In a small steering servo this compound gear turns loose on a fixed 1.0 mm steel pin and passes the drive to the output wheel. Measure heights in mm from its lower face.

- Input: 8-tooth pinion, module 0.35, 22.5°, shift +0.25, 6.0 from the pin, heights 3.3 to 5.5. The step is 3.25:1.
- Output: 25-tooth wheel, module 0.45, 22.5°, shift −0.26, 7.4 away on the other side, heights 0 to 3.3. The step is 3.125:1.
- The output wheel's shaft, 4.8 across, continues upward past this gear.
- The input gear's body, 6.9 across, stands beside it up to height 2.5.
- Thrust faces lie at −0.05 and 5.45.
- Torque received: 93 N mm at stall. Speed: about 330 rpm.
- The pair must add little play, since drivers feel it.

Production is 300,000 a year; the train is greased once.

Two neighbours set the diameters. The output shaft leaves a radius of 5.0 mm above, and the input gear's body leaves 2.55 mm below. A 26-tooth wheel of 4.83 mm tip radius and an 8-tooth pinion of 2.34 mm fit.

The wheel lies on top, 1.8 mm thick, and passes 0.3 mm above the output wheel. Pinion and wheel are one moulding: the pinion's teeth end at the wheel's underside, at height 3.6, and the torque crosses the pinion's full section there.

The pinion pushes with 93 / 1.66 = 56 N, less friction. Its roots are estimated at 111 MPa, so the gear is PA6-GF30, which bears 120. Injection moulding gives full-round roots, and both sets of teeth and the bore come from the same mould half, so they run true.

The bore is 1.03 mm, to keep play small. Three gate wells, 0.4 mm deep, are sunk in the wheel's top, where gate stubs cannot rub.

CAD program (FreeCAD, mm):

```python
"""Gear 3. Uppermost on the centre pin: pinion below, wheel above"""

import FreeCAD as App
import Part
from FreeCAD import Vector
from math import acos, cos, pi, radians, sin, tan

BORE_PLAY = 0.03
GAP = 0.3
LEAD_IN = 0.3
STAGES = [(0.3, 7, 33, 0.8), (0.3, 9, 31, 0.9), (0.35, 8, 26, 1.8), (0.45, 8, 25, 3.3)]
PRESSURE_ANGLES, BACKLASH = (20, 22.5, 22.5, 22.5), 0.045
PINION_FORMS = [(0.6, 2.92, 1.96), (0.35, 3.44, 2.48), (0.25, 3.65, 2.56), (0.2, 4.67, 3.31)]
WHEEL_FORMS = [(-0.6, 10.16, 9.32), (-0.35, 9.66, 8.72), (-0.1, 9.66, 8.55), (-0.26, 11.76, 10.45)]
FACES = [stage[3] for stage in STAGES]
GEAR1_Z = 17.1
GEAR2_Z = GEAR1_Z + FACES[0] + GAP
GEAR3_Z = OUTPUT_Z = GEAR2_Z + FACES[1] + GAP
WHEEL3_Z = OUTPUT_Z + FACES[3] + GAP
GEAR3_TOP = WHEEL3_Z + FACES[2]
CENTRE_PIN_D = 1.0
GATES, WELL_RING, WELL_D, WELL_DEPTH = 3, 2.5, 1.4, 0.4  # the gates are sunk in wells, so that their stubs rub nowhere


def polar(radius, angle, z=0):
    return Vector(radius * cos(angle), radius * sin(angle), z)


def spline(points):
    curve = Part.BSplineCurve()
    curve.interpolate(points)
    return curve.toShape()


def involute_teeth(module, teeth, pressure_angle, shift, tip_d, form_d):
    """Outline of a spur gear with a tooth on +X and half of the mesh's backlash; each root is one arc, tangent to both flanks."""
    alpha, step = radians(pressure_angle), 2 * pi / teeth
    base, tip, foot = module * teeth / 2 * cos(alpha), tip_d / 2, form_d / 2
    at_base = (pi / 2 + 2 * shift * tan(alpha) - BACKLASH / module / 2) / teeth + tan(alpha) - alpha
    start = max(base, foot)
    radii = [start + (tip - start) * (k / 5) ** 1.5 for k in range(6)]
    flank = [(r, at_base - tan(acos(base / r)) + acos(base / r)) for r in radii]
    half_gap = step / 2 - flank[0][1]
    turn = pi / 2 - half_gap - acos(base / start)  # from the flank's tangent to the root's chord
    root = foot * cos(half_gap) - foot * sin(half_gap) * tan(turn / 2)
    edges = []
    for k in range(teeth):
        rising, falling = ([polar(r, k * step + side * a) for r, a in flank] for side in (-1, 1))
        before, after, beyond = (polar(foot, k * step + a) for a in (-flank[0][1], flank[0][1], step - flank[0][1]))
        if foot < base:  # the flank is radial inside the base circle
            edges.append(Part.LineSegment(before, rising[0]).toShape())
        edges.append(spline(rising))
        edges.append(Part.Arc(rising[-1], polar(tip, k * step), falling[-1]).toShape())
        edges.append(spline(falling[::-1]))
        if foot < base:
            edges.append(Part.LineSegment(falling[0], after).toShape())
        edges.append(Part.Arc(after, polar(root, (k + 0.5) * step), beyond).toShape())
    return Part.Face(Part.Wire(edges))


def pinion_teeth(stage):
    module, teeth, _, _ = STAGES[stage]
    return involute_teeth(module, teeth, PRESSURE_ANGLES[stage], *PINION_FORMS[stage])


def wheel_teeth(stage):
    """Turned so that a gap faces the pinion's tooth."""
    module, _, teeth, _ = STAGES[stage]
    outline = involute_teeth(module, teeth, PRESSURE_ANGLES[stage], *WHEEL_FORMS[stage])
    return outline.rotated(Vector(0, 0, 0), Vector(0, 0, 1), 180 + 180 / teeth)


def gate_wells():
    """A ring of wells: mouths on z = 0, floors below."""
    return Part.makeCompound([
        Part.makeCone(WELL_D / 2 - WELL_DEPTH / 2, WELL_D / 2, WELL_DEPTH, polar(WELL_RING, k * 2 * pi / GATES, -WELL_DEPTH))
        for k in range(GATES)
    ])


def seat(diameter, depth):
    """A bore with its lead-in: mouth on z = 0, floor below."""
    bore = Part.makeCylinder(diameter / 2, depth, Vector(0, 0, -depth))
    lead_in = Part.makeCone(diameter / 2, diameter / 2 + LEAD_IN, LEAD_IN, Vector(0, 0, -LEAD_IN))
    return bore.fuse(lead_in).removeSplitter()


height = GEAR3_TOP - GEAR3_Z
pinion = pinion_teeth(3).extrude(Vector(0, 0, height))
wheel = wheel_teeth(2).translated(Vector(0, 0, height - FACES[2])).extrude(Vector(0, 0, FACES[2]))
gear = pinion.fuse(wheel).removeSplitter()
gear = gear.cut(seat(CENTRE_PIN_D + BORE_PLAY, height).rotated(Vector(0, 0, 0), Vector(1, 0, 0), 180))
gear = gear.cut(gate_wells().translated(Vector(0, 0, height)))

result = gear
Part.show(result)
```
